At the tip of a robot's wrist, two ball bearings carry the tool flange. This part holds their outer rings in and carries the seal in front of them.

Datum: the front face of the iron body that holds the bearings. The body is about 57 mm square with rounded corners, and the part should not stand out past its flat sides. Its bore is 47 mm, and the front outer ring lies 3 mm below the face, less a nip of 0.02 mm, for which the spacers between the bearings are ground. Four M4 threads sit on a 58 mm circle, on the diagonals. The seal is 33 × 42 × 4 mm, and its front must lie 8 mm ahead of the face. The turning flange begins at 9 mm.

A stuck casting can pull outward with 1.1 kN. Spray and dust. 400 yearly.

The part is a stepped ring, so it is turned from bar. It moves with the wrist and bears little, 1,100 / 4 = 275 N per screw, so aluminium 6061-T6 is enough.

A spigot of 46.95 mm enters the bore by 3 mm and presses on the outer ring. Its 40 mm opening leaves a contact 2.5 mm wide between the chamfers and keeps clear of the turning inner ring.

The collar is 4 mm thick and 70 mm across, which gives the screw heads full support at the corners. Four milled flats, 57 mm apart, bring it back to the body's sides. The nip leaves 0.02 mm under the collar, which a film of flange sealant closes against spray.

In front, a 45.5 mm rim holds the seal in a 42 mm seat, 4 mm deep, against a 1 mm shoulder. The rim ends at 8 mm, 1 mm short of the flange. It also leaves 2.7 mm beside the 7 mm screw heads.

The model, in build123d:

```python
"""Bearing retainer."""

import math
from collections import namedtuple
from build123d import *

Cut = namedtuple("Cut", "kind side level size depth spots cored pitch turn along", defaults=(0, 0, 0, None))
CENTRE = [(0, 0)]
STOCK = 3  # on the machined faces of castings
EDGE = 0.5  # lead-in of seats and shaft ends
PLAY = 0.05
SLOT_PLAY = 1


def polar(radius, angle, about=(0, 0)):
    return about[0] + radius * math.cos(math.radians(angle)), about[1] + radius * math.sin(math.radians(angle))


def ring(count, circle, first=0, about=(0, 0)):
    return [polar(circle / 2, first + k * 360 / count, about) for k in range(count)]


def steps(start, *rows):
    """The steps of a turned piece, each given by its diameter (two for a cone) and its end."""
    return [(d, a, b) for (d, b), a in zip(rows, [start, *(end for _, end in rows)])]


def faced(side, level, width, height, middle=(0, 0), stock=STOCK, turn=0):
    return Cut("face", side, level + stock * int(side[0] + "1"), (width, height), stock, [middle], turn=turn)


def drilled(side, level, d, depth, spots=CENTRE):
    return Cut("drill", side, level, d, depth, spots)


FLANGE_SEAL = (33, 42, 4)
RETAINER_SCREWS = ring(4, 58, 45)
RETAINER_STEPS, RETAINER_BORE = steps(-3, (47 - PLAY, 0), (70, 4), (45.5, 8)), steps(-3, (40, 4), (FLANGE_SEAL[1], 8))
RETAINER_FLATS = 57
RETAINER_CUTS = [drilled("+Z", 4, 4.5, 4, RETAINER_SCREWS), *[faced("+Z", -0.2, *size, spot, 4.2) for size, first in (((20, 42), 0), ((42, 20), 90)) for spot in ring(2, RETAINER_FLATS + 20, first)]]
WAYS = {"+X": (1, 0, 0), "-X": (-1, 0, 0), "+Y": (0, 1, 0), "-Y": (0, -1, 0), "+Z": (0, 0, 1), "-Z": (0, 0, -1)}


def point(side, level, spot=(0, 0)):
    """A spot on a side is (y, z), (x, z) or (x, y)."""
    k = "XYZ".index(side[1])
    return (*spot[:k], level, *spot[k:])


def facing(side, level=0, spot=(0, 0), spin=0):
    """The place whose z points to that side."""
    return Plane(point(side, level, spot), (0, 1, 0) if "X" in side else (1, 0, 0), WAYS[side]).location * Rot(0, 0, spin)


def row(link, side, level, spots):
    return [link * facing(side, level, spot) for spot in spots]


DOWN = (Align.CENTER, Align.CENTER, Align.MAX)
CUT = Mode.SUBTRACT


def outline(points, side="+Z", level=0, radius=0):
    """A closed outline on a side; a third number on a point is that corner's own radius."""
    spots, edges, ends = [Vector(point(side, level, p[:2])) for p in points], [], []
    for k, (spot, p) in enumerate(zip(spots, points)):
        r = p[2] if len(p) > 2 else radius
        back, on = (spots[k - 1] - spot).normalized(), (spots[(k + 1) % len(spots)] - spot).normalized()
        half = math.radians(back.get_angle(on)) / 2
        run = r / math.tan(half) if r else 0
        ends.append((spot + back * run, r and spot + (back + on).normalized() * (r / math.sin(half) - r), spot + on * run))
    for (start, middle, end), (following, _, _) in zip(ends, ends[1:] + ends[:1]):
        if isinstance(middle, Vector):
            edges.append(Edge.make_three_point_arc(start, middle, end))
        edges.append(Edge.make_line(end, following))
    return Face(Wire(edges))


def spun(profile, side="+Z", spot=(0, 0), mode=Mode.ADD):
    """A body of revolution through (radius, level) points."""
    place = facing(side, 0, spot)
    revolve(place * outline(profile, "+Y"), Axis(place.position, WAYS[side]), mode=mode)


def cutter(cut):
    """What one machined feature takes away, below z = 0. A negative `cored` leaves a spigot of that diameter."""
    with BuildPart() as room:
        if cut.kind == "face":
            Box(*cut.size, cut.depth, align=DOWN)
        elif cut.kind == "slot":
            along = Plane(facing(cut.side)).to_local_coords(Vector(point(cut.side, 0, cut.along)))
            with BuildSketch():
                SlotCenterToCenter(2 * SLOT_PLAY, cut.size, math.degrees(math.atan2(along.Y, along.X)))
            extrude(amount=-cut.depth)
        else:
            r, lead, inner = cut.size / 2, EDGE * (cut.kind == "seat"), max(-cut.cored / 2, 0)
            profile = [(inner, 0), *([(r + lead, 0)] if lead else []), (r, -lead), (r, -cut.depth)]
            if cut.kind == "tap":
                profile += [(r - cut.pitch / 2, -cut.depth), (r - cut.pitch / 2, -cut.depth - 3 * cut.pitch)]
            spun([*profile, (inner, profile[-1][1])])
    return room.solid()


def machine(cuts):
    """Takes a table of machined features off the piece, kind by kind."""
    for kinds in (("face", "pocket", "bore"), ("seat", "ream", "slot", "tap"), ("drill",)):
        rooms = [(cut, cutter(cut)) for cut in cuts if cut.kind in kinds]
        if rooms:
            add([place * room for cut, room in rooms for place in row(Rot(0, 0, cut.turn), cut.side, cut.level, cut.spots)], mode=CUT)


def contour(rows, inside=False):
    """The (radius, z) points along turned steps, with a chamfer on each edge that stands out."""
    way, points = -1 if inside else 1, []
    radii = [(d[0] / 2, d[1] / 2) if isinstance(d, tuple) else (d / 2, d / 2) for d, _, _ in rows]
    for k, ((first, last), (_, start, end)) in enumerate(zip(radii, rows)):
        rise = way * (first - radii[k - 1][1]) if k else 9
        fall = way * (last - radii[k + 1][0]) if k + 1 < len(rows) else 9
        a, b = (EDGE * (step > EDGE + 0.4 and first == last) for step in (rise, fall))
        points += [(first - way * a, start), (first, start + a), (last, end - b), (last - way * b, end)]
    return [p for p, before in zip(points, [None, *points]) if p != before]


def bore_contour(outer, bore):
    """A blind bore has no chamfer at its floor."""
    points = contour(bore, True)
    if bore[0][1] > outer[0][1]:
        points[:2] = [(bore[0][0] / 2, bore[0][1])]
    if bore[-1][2] < outer[-1][2]:
        points[-2:] = [(bore[-1][0] / 2, bore[-1][2])]
    return points


def turned(outer, *bores):
    """Revolves stepped diameters about z."""
    spun([(0, outer[0][1]), *contour(outer), (0, outer[-1][2])])
    for bore in filter(None, bores):
        spun([(0, bore[0][1]), *bore_contour(outer, bore), (0, bore[-1][2])], mode=CUT)


outer = RETAINER_STEPS
bore = RETAINER_BORE
cuts = RETAINER_CUTS

with BuildPart() as piece:
    turned(outer, bore)
    machine(cuts)

result = piece.part
```
